- The arm that a user pulls to feed a mortising machine's chisel.
- Distances run outwards from the feed shaft's axis.
- Inner end: enters an 18 mm round socket in a steel hub, from its floor at 11 mm to its mouth at 32 mm. A 5 mm spring pin, parallel to the shaft, crosses the socket at 25 mm.
- Outer end: carries a pushed-on rubber grip from 274 to 386 mm. The grip's blind bore is 17.4 mm, 106 mm deep, and stretches.
- Load: 300 N at the grip's middle, 330 mm out, in the plane of swing and in either direction.
- Touched by hands in a dusty indoor shop; 3,000 needed each year.

Bending at the socket's mouth decides the section: 300 N x 298 mm = 89 Nm. An 18 mm round bar has a modulus of about 570 mm³, so the stress is 157 MPa. C45 carries that without hardening.

The same 18 mm suits both ends, so the lever stays one straight bar, turned to length. Only the inner 22 mm is reduced, to 17.97 mm, to enter the socket. The outer end stops at 380 mm, at the floor of the grip's bore, and is chamfered so that the rubber starts easily.

The 5 mm cross-hole runs parallel to the shaft. It therefore lies along the neutral axis of the bending and takes little from the strength. Blackening protects the bare length between hub and grip.

The part in CadQuery (millimetres):

```python
"""Lever."""

import cadquery as cq

LEVER_D = 18
LEVER_L = 386
LEVER_FOOT, LEVER_SEAT_D, LEVER_SEAT_L = 11, LEVER_D - 0.03, 22
ROLL_D = 5
ROLL_AT = 25
GRIP_CAP = 6


def lever_profile():
    s, r, top = LEVER_SEAT_D / 2, LEVER_D / 2, LEVER_L - GRIP_CAP
    return [
        (s - 1, LEVER_FOOT),
        (s, LEVER_FOOT + 1),
        (s, LEVER_FOOT + LEVER_SEAT_L),
        (r, LEVER_FOOT + LEVER_SEAT_L + 1),
        (r, top - 2),
        (r - 1, top),
    ]


lever = (
    cq.Workplane("XZ")
    .polyline([(0, LEVER_FOOT), *lever_profile(), (0, LEVER_L - GRIP_CAP)])
    .close()
    .revolve(360, (0, 0), (0, 1))
)
roll_bore = (
    cq.Workplane("XZ", origin=(0, 0, ROLL_AT))
    .circle(ROLL_D / 2)
    .extrude(LEVER_D, both=True)
)

result = lever.cut(roll_bore)
```
